Two angular contact bearings, 12 × 24 × 6, stand back to back on a small gear shaft in a robot's wrist. Their inner rings need to be held 11 mm apart. The shaft is 12.01 mm in diameter, and its shoulder below the lower ring is 15 mm across. A second spacer, with a 20 mm bore, holds the outer rings apart at the same time. The bearings are a matched pair whose preload is right only if both distances are equal. A bevel gear is then pressed on above and can clamp the inner stack with about 6 kN. The shaft turns at some 300 rpm in grease. We build 600 wrists a year.

What matters is not the 11 mm itself but that both spacers have the same length, since any difference changes the preload. So this one is turned with a little extra, and both its faces are ground with the outer spacer beside it on the same chuck. The two then stay together as a pair.

The rest is simple. A 12.2 mm bore slips over the shaft without guiding on it, so the faces alone decide how the rings sit. The outside is 15 mm, like the shaft's shoulder, which supports both rings alike and leaves 2.5 mm to the other spacer.

Inside their broken edges the faces have about 26 mm², so 6 kN gives some 230 MPa there. Drawn free-cutting steel bears that, and it turns quickly. But over the full section of 60 mm², 6 kN also shortens the spacer by about 5 µm, while the outer one is hardly loaded, and that raises the preload. The press must therefore stop in time, but its force can't tell when. The bevel gear takes about 6 kN to slide, which shortens the shaft between shoulder and gear by some 6 µm, and this springs back when the press lets go. The bearings' drag can tell. Before the gear goes on, a sleeve presses the upper inner ring down with 1 kN, which shortens the spacer by only about 1 µm, and the drag is noted. The gear is then pressed on in small steps, until the bearings turn with that same drag after the press has let go. Edges are broken so that no burr holds a ring off its face. Oil protects it until assembly.

The model, in CadQuery:

```python
"""Pinion spacer."""

import cadquery as cq

EDGE = 0.4
PINION_BEARING = (12, 24, 6)
GEAR_ROOM_TOP = -56
PINION_BEARING_TOP = -33
SPACER_L = PINION_BEARING_TOP - GEAR_ROOM_TOP - 2 * PINION_BEARING[2]

result = (
    cq.Workplane("XY")
    .circle(15 / 2)
    .circle(12.2 / 2)
    .extrude(SPACER_L)
    .edges("%CIRCLE")
    .chamfer(EDGE)
)
```
